Three thin signal leads cross the moving elbow of an arm prosthesis. Past the joint they need an anchor, so that bending the elbow through 116 degrees works only on their slack and never on their solder joints or plug.

The anchor sits inside the forearm on a flat land of 23 x 9 mm. Taking the land's centre as datum, two 3.4 mm holes lie 7 mm to each side along its length. Tapping screws, 2.9 x 9.5 mm, come through them from outside and use 3.5 mm of their length in the wall. The leads are screened, 1.1 mm across, and cross the land's middle side by side at 1.2 mm pitch, at right angles to the row of screws. They must not be crushed. Dry inside. One per arm, 50 a year.

This is a small block that only has to press evenly, so it is printed in PETG, solid, with its groove on top and no support.

At 21 x 7.5 mm it stays within the land. One groove, 4 mm wide, takes all three leads in a row. It is 0.88 mm deep against leads of 1.1 mm, so the closed clamp squeezes them by a fifth: enough to grip, with the block's faces on the land limiting the squeeze.

The screws reach 9.5 - 3.5 = 6 mm into the block. It is 7 mm thick, so their points stay inside, away from the leads' slack. The 2.3 mm pilot holes leave 2.6 mm of plastic to each long side, and the screws cut their own thread there.

The model, in build123d:

```python
"""Lead clamp."""

from build123d import *

PILOT = {2.2: 1.8, 2.9: 2.3}
LEAD_D = 1.1
LEAD_PITCH = 1.2
CLAMP_PITCH = 14


def block(x, y, z, mode=Mode.ADD, at=Location()):
    """A box between two values on each axis."""
    with Locations(at * Pos(sum(x) / 2, sum(y) / 2, sum(z) / 2)):
        Box(abs(x[1] - x[0]), abs(y[1] - y[0]), abs(z[1] - z[0]), mode=mode)


def span(middle, size):
    return middle - size / 2, middle + size / 2


with BuildPart() as clamp:
    with BuildSketch():
        RectangleRounded(CLAMP_PITCH + 7, 7.5, 2)
        with GridLocations(CLAMP_PITCH, 0, 2, 1):
            Circle(PILOT[2.9] / 2, mode=Mode.SUBTRACT)
    extrude(amount=-7)
    block(span(0, 3 * LEAD_PITCH + 0.4), (-5, 5), (0, -0.8 * LEAD_D), Mode.SUBTRACT)  # squeezes the leads by a fifth

result = clamp.part
```
